Under a robot's turntable, ten leads and an air tube wind up like a clock spring as the base swings ±165°. Give them something to wind on that turns with the table.

Heights run down from the floor of a 2 mm recess in the table's lower face, radii from the turning axis:
- The floor plate, which stands still, is at 133.
- The band of leads is 37 high, centred at 111. At mid-swing the winding's inner side lies at radius 54.
- The leads leave the winding near (62, -44), cross to the axis from the -y side, and rise through a cable entry of Ø74 that hangs 16 below the table.
- Grease nipples reach in to radius 59, 30 below the table.

The thickest lead is Ø9. Nothing may chafe in ten years of swinging. The part is welded to the table; 120 a year.

What matters here is a smooth surface, as the load is only the pull of the leads. I use a shell of S235 sheet, 2 mm thick and Ø102 outside. That lies 3 mm inside the winding at mid-swing, so the leads close on it as the base turns. It stays 8 mm from the nipples, and the Ø74 entry fits within its Ø98 bore.

The shell covers 215° and leaves the rest open for the leads to pass in to the axis. A cut sheet edge there would saw through a jacket, so both edges are curled inward to an outside radius of 5 mm.

It is 129 mm long, which ends 4 mm above the still floor plate and, less its rounded rim, backs the band over all but 1 mm of its height. The blank is laser-cut flat; the two edges are curled first, then the middle is rolled.

The lower rim is a cut edge too. The band need sag only 3.5 mm to lie on the floor plate, and a Ø9 lead then bears on the shell 4.5 mm above the plate, just 0.5 mm above that rim; thinner leads bear lower still. Left sharp, it would chafe them, so this edge is rounded to 0.5 mm on both faces while the blank is flat.

The model, in build123d:

```python
"""Lead drum. An open shell for the leads to wind on; they pass in between its curled edges.

z = 0 is its lower end, 129 below the floor of the table's recess, and z points up to the table.
It is welded on turned 12 degrees about z from the way it is drawn, counter-clockwise from above.
"""

import math
from build123d import *

FLOOR_T = 20
SUPPORT_H = 51
SEAT_Z = FLOOR_T + SUPPORT_H
SEAT_T = 22
RING_Z = SEAT_Z + SEAT_T
RING_H = 50
RING_STEP = 10
LEAD_DRUM_D = 102
LEAD_DRUM_Z = FLOOR_T + 4
LEAD_DRUM_ARC = 215
CURL_R = 3
CURL_FLAT = 4
RIM_R = 0.5  # rounds the lower rim, where leads that sag bear on it
RECESS = 2  # depth of a locating recess
TABLE_Z = RING_Z + RING_H + RING_STEP - RECESS
SHEET_T = 2
DOWN = Rot(180, 0, 0)


def sector(bore, d, z0, z1, start, angle, mode=Mode.ADD):
    """Part of a ring about z, counter-clockwise from the angle start."""
    revolve(Rot(0, 0, start) * section(tube_section(bore, d, z0, z1)), Axis.Z, angle, mode=mode)


def broken(*corners):
    """The corners (r, z) of a turned section; a third number chamfers that corner."""
    points = []
    for k, (r, z, *size) in enumerate(corners):
        for other in (corners[k - 1], corners[(k + 1) % len(corners)]) if size else ():
            share = size[0] / math.dist((r, z), other[:2])
            points.append((r + (other[0] - r) * share, z + (other[1] - z) * share))
        points += [] if size else [(r, z)]
    return points


def section(points):
    """Half of a round piece's section, to be revolved about z."""
    with BuildSketch(Plane.XZ) as s:
        Polygon(*points, align=None)
    return s.sketch


def tube_section(bore, d, z0, z1, edge=0):
    corners = [(bore / 2, z0), (d / 2, z0), (d / 2, z1), (bore / 2, z1)]
    return broken(*[(*c, edge) if edge else c for c in corners])


LEAD_DRUM_H = TABLE_Z + RECESS - LEAD_DRUM_Z

curl = CURL_R + SHEET_T
with BuildSketch() as edge:
    with Locations((LEAD_DRUM_D / 2 - curl, CURL_FLAT)):
        Circle(curl)
        Circle(CURL_R, mode=Mode.SUBTRACT)
        Rectangle(2 * curl, curl, align=(Align.CENTER, Align.MIN), mode=Mode.INTERSECT)
    with Locations((LEAD_DRUM_D / 2, 0)):
        Rectangle(SHEET_T, CURL_FLAT, align=(Align.MAX, Align.MIN))
with BuildPart() as p:
    sector(LEAD_DRUM_D - 2 * SHEET_T, LEAD_DRUM_D, 0, LEAD_DRUM_H, 0, LEAD_DRUM_ARC)
    for turn in (DOWN, Rot(0, 0, LEAD_DRUM_ARC)):
        extrude(turn * edge.sketch, LEAD_DRUM_H, (0, 0, 1))
    fillet(p.faces().sort_by(Axis.Z)[0].edges().sort_by(SortBy.LENGTH)[2:], RIM_R)  # all but the two short edges across the sheet

result = p.part
```
